Seal a small flat cover against the front wall of an outdoor robot, to IP54.

- The cover is 144 × 93 mm and is pulled down metal to metal on a painted steel wall.
- A groove in its back face holds this part. The groove is 6 mm wide and 2 mm deep, and its centre line is a 108 × 57 mm rectangle with 8 mm corner radii, centred on the cover.
- The opening in the wall is 98 × 47 mm, on the same centre.
- The cover's six screws lie outside the groove.
- Rain, mud, sunlight and frost. The cover comes off now and then, and the seal should stay with it.
- Two per machine, 80 a year.

The cover closes metal to metal, so the groove's depth alone sets the squeeze. I use closed-cell EPDM foam, which takes up no water and stands weather. At 3 mm thick in a 2 mm groove it is compressed by a third, enough to follow the paint without holding the cover off the wall.

The ring is 5 mm wide on the groove's centre line, with 0.5 mm free on each side for easy laying and some spread. That makes it 113 × 62 mm outside and 103 × 52 mm inside, so it lands 2.5 mm clear of the wall's opening all round.

It is cut in one piece, since a joint in a strip would be the first place to leak. An adhesive back keeps it in the cover when that is removed. Eighty a year can be cut from sheet without a die.

The model, in build123d:

```python
"""Nose cover gasket."""

from build123d import *

GROOVE_IN = 18
GROOVE_W = 6
GROOVE_R = 8
COVER_GASKET_T = 3
NOSE_COVER = (144, 93)


def cover_groove(size, width):
    with BuildSketch() as band:
        for way, mode in ((1, Mode.ADD), (-1, Mode.SUBTRACT)):
            RectangleRounded(*[side - 2 * GROOVE_IN + way * width for side in size], GROOVE_R + way * width / 2, mode=mode)
    return band.sketch


size = NOSE_COVER

with BuildPart() as gasket:
    extrude(cover_groove(size, GROOVE_W - 1), COVER_GASKET_T)

result = gasket.part
```
